- Protects a lithium battery when a 1.4 kg walking robot falls on its back. The fall releases up to 1.9 J.
- Datum: hip axis at the robot's middle, x across, y to the rear, z up.
- Battery: x ±9, rear face y = 37, from z = -27 to 39; its straps stand out to y = 38.2. Its lead rises from its top at y = 32.
- Battery shelf: x ±12, z = -30 to -28, back to y = 37.
- Beam: top face z = 44, M3 nuts at x = ±17, y = 13, screws from above.
- Hip brackets: rear edges at y = 19, down to z = -32, inner arms from x = ±22 to ±24. They can take thrust.
- The knee brackets swing past with their inner faces at x = ±22, more than 47 mm from the hip axis.
- Goes on after the battery, from the rear. 200 a year.

The blow must bypass the battery, so the guard is a C of 2 mm aluminium with its wall at y = 45, 8 mm behind the pack. Its upper fork is screwed to the beam. Its lower fork ends in toes 50 mm wide overall, which butt on the hip brackets after 0.5 mm of play.

The wall is 42 mm wide and passes between the knee brackets with 1 mm each side. The wider toes stay within 42 mm of the hip axis, inside the knees' sweep. A 25 mm slot clears the shelf and the battery's lead.

The wall keeps its full 42 mm from bend to bend. With a waist of 28 mm it would give way at about 290 N and absorb only 1.7 J, 0.2 J short of the 1.9 J of the fall. At 190 MPa yield, the full wall's 74 mm span gives way at about 430 N. It springs 1.9 mm before that, so over the 6.8 mm to the straps it absorbs 2.5 J. A drop test must confirm it, and also that the toes, which tilt as the wall bends, stay on the hip brackets.

The part in CadQuery (millimetres):

```python
"""Battery guard. Takes a backward fall past the battery: its upper fork is screwed to the beam, and its lower fork butts on the hip brackets. The origin is on the hip axis, at the robot's middle."""

import cadquery as cq

T = 2  # aluminium sheet
BEND_R = 2  # inside
CORNER_R = 1.5
M3_CLEAR = 3.4
SIDES = (-1, 1)
ARM_W = 38
LEG_REACH = 42
BEAM_Z = LEG_REACH + T
BATTERY_W = 34
HOLDER_W, HOLDER_Y, HOLDER_Z = 24, 2, -28  # width, the wall and the shelf that the battery lies against
FOAM_T = 1
BATTERY_Y = HOLDER_Y + FOAM_T + BATTERY_W / 2
GUARD_W = 42  # passes between the knee brackets; with a waist of 28 the wall would absorb less than the fall
GUARD_TOES = (50, 9)  # over the two ends that butt on the hip brackets: width, length
GUARD_GAP, GUARD_PLAY = 8, 0.5  # behind the battery; round the shelf and behind the hip brackets
GUARD_SCREWS, GUARD_FRONT = [(i * 17, 13) for i in SIDES], 8

GUARD_Y = BATTERY_Y + BATTERY_W / 2 + GUARD_GAP

low, toe = HOLDER_Z - T / 2, ARM_W / 2 + GUARD_PLAY

strip = (
    cq.Workplane("YZ")
    .polyline([
        (GUARD_FRONT, BEAM_Z),
        (GUARD_FRONT, BEAM_Z + T),
        (GUARD_Y + T, BEAM_Z + T),
        (GUARD_Y + T, HOLDER_Z - T),
        (toe, HOLDER_Z - T),
        (toe, HOLDER_Z),
        (GUARD_Y, HOLDER_Z),
        (GUARD_Y, BEAM_Z),
    ])
    .close()
    .extrude(GUARD_W / 2, both=True)
    .edges("|X and >>Y[-2]").fillet(BEND_R)
    .edges("|X and >Y").fillet(BEND_R + T)
)

toes = (
    cq.Workplane("XY")
    .box(*GUARD_TOES, T, centered=(True, False, True))
    .edges("|Z").fillet(GUARD_PLAY)
    .translate((0, toe, low))
)

# for the shelf and the battery's lead
slot = (
    cq.Workplane("XY")
    .box(HOLDER_W + 2 * GUARD_PLAY, GUARD_Y, 4 * BEAM_Z, centered=(True, False, True))
    .edges("|Z").fillet(GUARD_PLAY)
    .translate((0, GUARD_PLAY - GUARD_GAP, 0))
)

guard = (
    strip.union(toes)
    .cut(slot)
    .edges("|Z and <Y").fillet(CORNER_R)
    .copyWorkplane(cq.Workplane("XY", origin=(0, 0, BEAM_Z + T)))
    .pushPoints(GUARD_SCREWS)
    .hole(M3_CLEAR, T)
)

result = guard
```
